The lower rotor of a toy helicopter needs a hollow drive shaft, with the upper rotor's 1.2 mm shaft turning the other way inside it. From its lower end, a plastic gear holds it over 0 to 4 mm and a plastic rotor hub over 39 to 47 mm. Both have a 1.95 mm seat with a half-round key, 1.6 mm high and 1.4 mm inside, at the seat's floor, on the same side. Two oil bushes with a 2.04 mm bore support it at 4.6 to 7.6 mm and 28 to 31 mm. Torque is 13.5 mN m when a rotor jams. In a fall, the hub passes on a side force of 9.8 N, acting 26.5 mm above the upper bush. The toy is used indoors and flies, so grams count. Quantity: 200,000 a year.

Bending in a fall settles this part. The moment at the upper bush is 9.8 x 26.5 = 260 N mm. A tube 2 mm outside and 1.4 mm inside has a section modulus of 0.60 mm³, so it sees about 435 MPa. Soft 304 would stay bent; hard-drawn 304 tube takes it. Jam torque adds only 11 MPa of shear.

This is a stock size, and its drawn surface runs directly in the bushes with 0.04 mm of clearance. The 1.4 mm bore leaves 0.1 mm all round the inner shaft.

The tube is sawn to 47 mm. At each end one half is milled away for 1.6 mm, on the same side, to fit the keys of gear and hub. These cuts carry the torque and set the angle between the two, with no pin through a 0.3 mm wall.

The part in CadQuery (millimetres):

```python
"""Outer tube. Hard-drawn, and used at its stock size."""

import cadquery as cq

LOWER_Z = 76
TUBE_D = 2
TUBE_BORE = 1.4
DOG_L = 1.6  # half of the tube is cut away at each end, and keys gear and hub
HUB_FOOT = 5.8
TUBE_GRIP = 8
GUIDE_L = 2.1
FACE = 1.5
PINION_FLOOR = 0.6
GEAR_CLEAR = 0.5
END_FLOAT = 0.3
SHAFT_HUB_L = 2.8
WASHER_T = 0.3
MOTOR_Z = 33.9
MOTOR_SHAFT_L = 5
PINION_Z = MOTOR_Z - MOTOR_SHAFT_L - PINION_FLOOR
SHAFT_GEAR_Z = PINION_Z - GEAR_CLEAR - 2 * END_FLOAT - FACE
TUBE_HUB_Z = SHAFT_GEAR_Z + SHAFT_HUB_L + WASHER_T + END_FLOAT
TUBE_Z = TUBE_HUB_Z + GUIDE_L
TUBE_L = LOWER_Z - HUB_FOOT + TUBE_GRIP - TUBE_Z

tube = cq.Workplane("XY").circle(TUBE_D / 2).circle(TUBE_BORE / 2).extrude(TUBE_L)
dog = cq.Workplane("XY").box(TUBE_D, 2 * TUBE_D, 2 * DOG_L, centered=(False, True, True))
tube = tube.cut(dog).cut(dog.translate((0, 0, TUBE_L)))

result = tube
```
